Two small clips join a trim frame to the control housing of a circuit breaker, one at the top and one at the bottom. They also let the frame be set to the cell's door.

- Housing: a flat seat 38 mm wide at each end, with an M5 thread in its middle.
- Trim frame: painted steel sheet, 1.5 mm thick, about 0.5 kg, square to the seat. Its back is 23.5 mm ahead of the thread's axis.
- The frame's back is flat only from 10 to 28 mm outward from the seat. Nearer in, a hollow bead runs across.
- Adjustment: 4 mm forward and 4 mm back, from outside with a screwdriver.
- Nothing may show from the front.
- Indoors; the load is the frame's weight and a leaning hand.
- 1200 a year.

The seat and the frame's back are at right angles, so the clip is an L with one leg on each. It is cut by laser from 1.5 mm DC01 and folded once. Being as thick as the frame and also mild steel, it spot-welds to it well, which leaves no screw head in front. Clip and frame are painted.

The upright leg is 24 mm high. It has to reach over the hollow bead, and bears on the flat sheet for its last 14 mm, which is room for the weld.

The other leg lies on the housing's seat and is 34.5 mm long. Its slot is 5.5 mm wide and 13.5 mm long, so an M5 screw can stand 4 mm either way from the middle. Beyond the slot 4.25 mm of metal closes the end. At 26 mm wide, the clip stays within the 38 mm seat.

The model, in OpenSCAD:

```openscad
// Face clip. Its slot sets the trim frame to the cell's door.
// The seat is at z = 0 and the frame's back at y = 0; the thread's axis is at y = screw.
// FACE_Y, the frame's front, and FACE_SCREW_Y, the thread's axis, are measured from the housing's back.

$fn = 96;

CLEAR_5 = 5.5;  // M5, ISO 273 medium
FACE_Y = -57;
FACE_T = 1.5;
FACE_SCREW_Y = -32;
CLIP_T = 1.5;
CLIP_W = 26;
CLIP_H = 24;

screw = FACE_SCREW_Y - FACE_Y - FACE_T;
eps = 0.01;

function arc(centre, radius, start, end, steps = $fn / 4) =
    [for (k = [0 : steps])
        let (angle = start + (end - start) * k / steps)
        centre + radius * [cos(angle), sin(angle)]];

// The section of an angle in bent sheet, with its outer faces on the axes.
module strip(length, height, thickness, radius) {
    centre = [radius + thickness, radius + thickness];
    polygon(concat(
        [[0, height]],
        arc(centre, radius + thickness, 180, 270),
        [[length, 0], [length, thickness]],
        arc(centre, radius, 270, 180),
        [[thickness, height]]
    ));
}

// A slot drawn tight round two circles of one diameter.
module slot(a, b, d) {
    hull() {
        translate(a) circle(d = d);
        translate(b) circle(d = d);
    }
}

difference() {
    rotate([90, 0, 90])
        linear_extrude(CLIP_W, center = true)
            strip(screw + 11, CLIP_H, CLIP_T, CLIP_T);
    translate([0, 0, -eps])
        linear_extrude(CLIP_T + 2 * eps)
            slot([0, screw - 4], [0, screw + 4], CLEAR_5);
}
```
